At the tip of a drone's arm, a carbon tube of 50 mm outside and 48 mm inside diameter has to be joined to a flat plate that carries the motor. Take the tube's end and axis as datum. The plate's face lies parallel to the axis, 2 mm to one side of it, and starts 30.5 mm beyond the end. It is held by two M5 screws, 46 mm beyond the end and 12 mm to each side, which reach 9 mm past its face. Two 5 mm leads with terminals 10 mm wide must be drawn through the joint. The plate passes on 125 N across the tube and 370 N along it. The joint is outdoors, in rain and fertiliser dust, and must be light; 400 are needed a year.

Almost all of this part is round, so it is turned from 7075-T6 bar; only the flat and its threads need milling. It is then anodised, because bare aluminium corrodes where it touches carbon fibre in the wet.

A spigot 47.8 mm in diameter and 45 mm long goes into the tube and leaves 0.1 mm all round for epoxy. At 370 N the bond sees 370 / (π x 47.8 x 45) = 0.05 MPa in shear. Tipping loads it more: 125 N at 68.5 mm from the spigot's middle and 370 N at 2 mm from its axis add up to 9300 N mm, which presses on the spigot's ends with 6 x 9300 / (47.8 x 45²) = 0.58 MPa. Structural epoxy holds over 10 MPa, so length serves alignment more than strength. The spigot is bored to a 1.9 mm wall to save weight.

Beyond a 50 mm shoulder, the body tapers to a 36 mm nose. The nose is milled flat 2 mm from the axis, where the plate lies. Its 14 mm channel lets the terminals through; it breaks out into the flat, and the plate covers it. The M5 threads have about 15 mm of metal for the screws' 9 mm, and 2.5 mm remains between thread and channel.

The part in CadQuery (millimetres):

```python
"""Arm plug."""

import cadquery as cq

GLUE_GAP = 0.2  # on the diameter
ARM_D, ARM_WALL = 50, 1
TUBE_RISE = 29  # the tube's axis, from the middle of the arm, which has a second tube like this one
NODE_HALF = 31  # the plate's face, from the same middle
PLUG_SPIGOT, PLUG_FLAT_FROM, PLUG_LENGTH = 45, 30, 60
PLUG_NOSE_D, PLUG_CHANNEL = 36, 14
PLUG_FLAT = NODE_HALF - TUBE_RISE
PLUG_SCREW = (46, 12)  # from the tube's end, and across


def section(outside, inside):
    """Half the section of a round piece, from its outside and its bore: both (radius, z) with z rising."""
    return cq.Workplane("XZ").polyline([*outside, *inside[::-1]]).close()


PLUG_SEAT = (ARM_D - 2 * ARM_WALL - GLUE_GAP) / 2
PLUG_OUTSIDE = ((PLUG_SEAT - 0.6, -PLUG_SPIGOT), (PLUG_SEAT, 1 - PLUG_SPIGOT), (PLUG_SEAT, 0), (ARM_D / 2, 0), (ARM_D / 2, 8),
                (PLUG_NOSE_D / 2, PLUG_FLAT_FROM - 2), (PLUG_NOSE_D / 2, PLUG_LENGTH - 1), (PLUG_NOSE_D / 2 - 1, PLUG_LENGTH))
PLUG_INSIDE = ((22, -PLUG_SPIGOT), (22, 6), (16, 21), (16, 23), (PLUG_CHANNEL / 2 + 1, 23), (PLUG_CHANNEL / 2, 24),
               (PLUG_CHANNEL / 2, PLUG_LENGTH - 1), (PLUG_CHANNEL / 2 + 1, PLUG_LENGTH))

flat = (
    cq.Workplane("XY", origin=(PLUG_FLAT, 0, PLUG_FLAT_FROM))
    .box(ARM_D, ARM_D, PLUG_LENGTH, centered=(False, True, False))
)
screws = (
    cq.Workplane("YZ")
    .pushPoints([(-PLUG_SCREW[1], PLUG_SCREW[0]), (PLUG_SCREW[1], PLUG_SCREW[0])])
    .circle(5 / 2)
    .extrude(ARM_D, both=True)
)
plug = section(PLUG_OUTSIDE, PLUG_INSIDE).revolve(360, (0, 0, 0), (0, 1, 0)).cut(flat).cut(screws)

result = plug
```
